A surgical robot holds this sleeve on a planned line, and the surgeon drills through a hardened bush inside it. Its seat is a 12 mm reamed bore through a plate 16 mm thick. Measured from the plate's patient side, a ring nut M12 x 1, 4 mm high, tightens from 16 to 20 mm on the surgeon's side. The bush drops in from there: its 12 mm head rests at 20 mm, and below it are a 7.98 mm journal, 17 mm long, and a 6.98 mm shank that ends 92 mm out on the patient's side. A 4 mm thumb screw comes in from the side at 8 mm to hold the bush. Drilling loads the sleeve with 40 N, from any direction. All of it is taken apart, brushed and autoclaved after each operation; 100 a year.

Steam and brushing decide the material and the inside: 316 stainless, passivated, with a bore open at both ends. The sleeve is turned on a centre in the reamed bore, so that outside and inside share one axis.

The bore is 8 mm for the first 68 mm and 7 mm from there to the tip. The bush is thus guided at both ends, with 0.02 mm of play, and free between them.

An 11.98 mm spigot enters the plate, and the nut draws an 18 mm shoulder against it, which sets the direction. A 2 mm relief lets the thread run out before the nut. A 4.5 mm cross hole passes the thumb screw.

From the shoulder the stem tapers to 13 mm. With 40 N across its tip it bends by less than 0.05 mm: 40 × 92³ / (3 × 193,000 × 1,200).

The model, in CadQuery:

```python
"""Drill guide."""

import math
import cadquery as cq


class GUIDE:
    d = 13
    head = 18
    long = 92
    spigot = 12
    spigot_l = 16
    relief = 10.6
    relief_w = 2
    bore = 8
    bore_l = 68
    tip_bore = 7
    screw_hole = 4.5


class GUIDE_NUT:
    t = 4


def tan(degrees):
    return math.tan(math.radians(degrees))


REAM_ROOM = 0.7
GUIDE_END = GUIDE.spigot_l + GUIDE_NUT.t


def guide_profile():
    """z = 0 is the shoulder. The spigot ends in a thread M12 x 1."""
    g, spigot, step = GUIDE, GUIDE.spigot - 0.02, GUIDE_END - GUIDE.bore_l
    drilled = g.bore - 0.2
    return [
        (g.bore / 2, GUIDE_END),
        (spigot / 2 - 0.6, GUIDE_END),
        (spigot / 2, GUIDE_END - 0.6),
        (spigot / 2, 0),
        (g.head / 2 - 0.3, 0),
        (g.head / 2, -0.3),
        (g.head / 2, -4),
        (g.d / 2, -22),
        (g.d / 2, -g.long + 1),
        (g.d / 2 - 1, -g.long),
        (g.tip_bore / 2, -g.long),
        (g.tip_bore / 2, step - REAM_ROOM - (drilled - g.tip_bore) / 2 * tan(20)),
        (drilled / 2, step - REAM_ROOM),
        (drilled / 2, step),
        (g.bore / 2, step),
    ]


g = GUIDE
guide = cq.Workplane("XZ").polyline(guide_profile()).close().revolve(360, (0, 0), (0, 1))

# The thumb screw passes the spigot's wall.
screw_hole = (
    cq.Workplane("XZ", origin=(0, 0, g.spigot_l / 2))
    .circle(g.screw_hole / 2)
    .extrude(-g.spigot / 2)
)

# the thread's relief
relief = (
    cq.Workplane("XY", origin=(0, 0, g.spigot_l - g.relief_w))
    .circle(g.head / 2)
    .circle(g.relief / 2)
    .extrude(g.relief_w)
)

result = guide.cut(screw_hole).cut(relief)
```
